Drinks spilt at the curved door of a delivery robot run through slots in a steel plate. Something must catch them underneath and lead them into a hose, away from the computers below.

Take the door's vertical axis and the plate's underside as datum. The slots lie between 142 and 166 mm from the axis, up to 51 degrees to each side of straight ahead. The hose, soft PVC of 12 mm bore and 16 mm outside, hangs 48 mm straight ahead of the axis. A single-ear clip, 8 mm wide, holds it on. Frame posts stand beyond 56 degrees on both sides. There are 70 mm of free depth at the hose and 45 mm under the slots.

It should pass 20 ml a second and hold a short gush of 150 ml. Sugar, coffee and cleaning agents will get in. We build 3,000 robots a year, with one in each.

Polypropylene shrugs off coffee and cleaners, and moulding makes channel, spout and hose spigot in one leakproof piece with 2 mm walls, 1.5 mm at the spigot.

The channel is an arc, 141 to 170 mm from the axis inside and 52.5 degrees to each side. It reaches past every slot and stays short of the posts. A spout 20 mm wide leads back to the hose.

The floor falls by about 4 degrees in a straight line toward the drain. In the arc the inner wall bars that way, and drink must run along the wall, where the floor falls only 1.8 mm in 119, or 0.9 degrees, and is nearly level beside the spout. Most runs off, but a sticky film stays, so the gutter should be rinsed with water through the slots after a sugary spill. At the drain it is 28 mm deep, and the whole holds about 0.2 litre.

The spigot's bore narrows to about 9 mm, or 64 mm². Under 28 mm of water that passes 0.6 × 64 × 740 = 28 ml a second. Outside it is slightly over 12 mm, which stretches the hose for a tight fit. Soft PVC slackens with time and the spigot has no barb, so the clip must keep the hose on. Five lugs at the rim take screws into the plate.

The part in build123d (millimetres):

```python
"""Gutter. Hangs under the slots of the cargo plate and holds 0.2 litre while the hose empties it.
The door's axis stands at x = 0, y = -40, and the plate's underside lies at z = 369; straight ahead is -y"""

import math
from build123d import *

THIN_WALL = 2.5
DRAFT = 1
CARGO_Z = 369
DOOR_Y = -40
GUTTER_R, GUTTER_ANGLE, GUTTER_SPOUT, GUTTER_DEEP, GUTTER_FALL, GUTTER_WALL = (141, 170), 52.5, 20, 28, 4, 2  # inside; the floor falls to the drain
DRAIN = (0, -88)
HOSE = (16, 12, 280)
SPIGOT_L = 18
BOTTOM = (Align.CENTER, Align.CENTER, Align.MIN)


def tan(degrees):
    return math.tan(math.radians(degrees))


def level(z):
    return Plane.XY.offset(z)


def upright(y):
    """The plane across the robot at y: x to the right, z up, its normal to the front."""
    return Plane.XZ.offset(-y)


def about_door(radius, angle):
    return radius * math.sin(math.radians(angle)), DOOR_Y - radius * math.cos(math.radians(angle))


def door_band(radii, start, end):
    """Part of a ring about the door's axis."""
    with BuildSketch(mode=Mode.PRIVATE) as band:
        with Locations((0, DOOR_Y)):
            Circle(radii[1])
            Circle(radii[0], mode=Mode.SUBTRACT)
        Polygon((0, DOOR_Y), *(about_door(2 * radii[1], angle) for angle in (start, (start + end) / 2, end)), align=None, mode=Mode.INTERSECT)
    return band.sketch


def holes(d, spots, plane=Plane.XY, reach=8):
    """Holes that reach so far to both sides of a plane."""
    with Locations(plane), Locations(*spots):
        Cylinder(d / 2, 2 * reach, mode=Mode.SUBTRACT)


def pegs(d, height, spots, plane=Plane.XY, draft=DRAFT, mode=Mode.ADD):
    """Drafted bosses or cored holes, d across on the plane and widening away from it."""
    with Locations(plane), Locations(*spots):
        Cone(d / 2, d / 2 + abs(height) * tan(draft), abs(height), rotation=(180 * (height < 0), 0, 0), align=BOTTOM, mode=mode)


GUTTER_SCREWS = [about_door(GUTTER_R[0] - 7, angle) for angle in (-46, -20, 20, 46)] + [(0, DRAIN[1] + GUTTER_SPOUT / 2 + 7)]


def gutter_room(grow):
    """The hollow of the gutter, grown outward: an arc under the door, and a spout back to the drain."""
    floor, reach = CARGO_Z - GUTTER_DEEP - grow, GUTTER_R[1]
    with BuildPart() as room:
        with BuildSketch(level(CARGO_Z)) as outline:
            add(door_band(GUTTER_R, -GUTTER_ANGLE, GUTTER_ANGLE))
            SlotCenterPoint((0, (DRAIN[1] + DOOR_Y - GUTTER_R[0]) / 2), DRAIN, GUTTER_SPOUT)
            fillet(outline.vertices().filter_by_position(Axis.Y, -2 * reach, DRAIN[1] - GUTTER_SPOUT), 3)
            if grow:
                offset(amount=grow)
        extrude(amount=floor - CARGO_Z - 1, taper=DRAFT)
        with BuildSketch(upright(DRAIN[1])):
            Polygon((0, floor), (HOSE[0] / 2, floor), (reach, floor + reach * tan(GUTTER_FALL)), (reach, CARGO_Z + 1), (0, CARGO_Z + 1), align=None)
        revolve(axis=Axis((*DRAIN, 0), (0, 0, 1)), mode=Mode.INTERSECT)
    return room.part


floor, spigot = level(CARGO_Z - GUTTER_DEEP), GUTTER_WALL + SPIGOT_L
with BuildPart() as gutter:
    add(gutter_room(GUTTER_WALL))
    pegs(13, -THIN_WALL, GUTTER_SCREWS, level(CARGO_Z), -DRAFT)
    pegs(HOSE[1] + 0.4, -spigot, [DRAIN], floor, -0.5)  # stretches the hose
    add(gutter_room(0), mode=Mode.SUBTRACT)
    pegs(HOSE[1] - 2.6, -spigot, [DRAIN], floor, -0.5, Mode.SUBTRACT)
    holes(4, GUTTER_SCREWS, level(CARGO_Z))

result = gutter.part
```
